Two plastic discs run as a pair, one on each side of a fixed hub, and guide a robot's rubber track between them. They need a common shaft that turns with them.

From the hub's middle, the same both ways:
- Sealed ball bearings 15 × 32 × 9 lie from 11 to 20 mm. Their inner rings are 20.4 mm outside, turn under load, and must not creep.
- Each disc has a 15.1 mm bore from 20 to 61 mm and is held by a flanged M10 × 16 screw, head at 61 mm. The screw must tighten hard without crushing the plastic.
- Worst load: 2 kN on one disc alone, at 45 mm.
- Grit, water, washing down.
- Needed: 360 a year.

The load hangs outside the bearing, so bending at the bearing decides the material. The moment is 2,000 × (45 − 15.5) = 59 N m, and on a 15 mm section that makes 178 MPa. Aluminium would have little left for shocks. C45 yields at about 340 MPa, and zinc plating keeps rust off.

The shaft is turned from bar, 122 mm long. Between the bearings it is 19 mm thick, which gives each inner ring a shoulder that stays below its 20.4 mm outside. The seats are 15.012 mm, a light press, since a ring that turns under load would creep on a loose one. The same diameter runs on to the ends, so the discs slip on.

Both ends lie flush with the discs at 61 mm. The screws therefore tighten against steel, and their flanges just hold the plastic. The M10 threads are 18 mm deep, and their holes end well outside the bearings, where the shaft must be solid.

The part in CadQuery (millimetres):

```python
"""Long axle."""

import cadquery as cq

HUB_HALF = 20
WHEEL_FLOOR = 61
PITCH = {3: 0.5, 4: 0.7, 5: 0.8, 6: 1, 8: 1.25, 10: 1.5, 12: 1.75}
AXLE_SEAT = 15.012


def tapped(d, depth):
    """What a blind tapped hole takes away under z = 0: the thread, the core hole and the drill's point."""
    core, floor = round(d - PITCH[d] + 0.01, 1), depth + 2 * PITCH[d]
    return (
        cq.Workplane("XZ")
        .polyline([(0, 0), (d / 2, 0), (d / 2, -depth), (core / 2, -depth), (core / 2, -floor), (0, -floor - 0.3 * core)])
        .close()
        .revolve(360, (0, 0, 0), (0, 1, 0))
    )


end = WHEEL_FLOOR

seat = HUB_HALF - 9
hole = tapped(10, 18).translate((0, 0, end))
shaft = (
    cq.Workplane("XY")
    .cylinder(2 * end, AXLE_SEAT / 2)
    .faces("<Z or >Z")
    .edges()
    .chamfer(0.6)
    .union(cq.Workplane("XY").cylinder(2 * seat, 19 / 2))
    .cut(hole)
    .cut(hole.mirror("XY"))
)

result = shaft
```
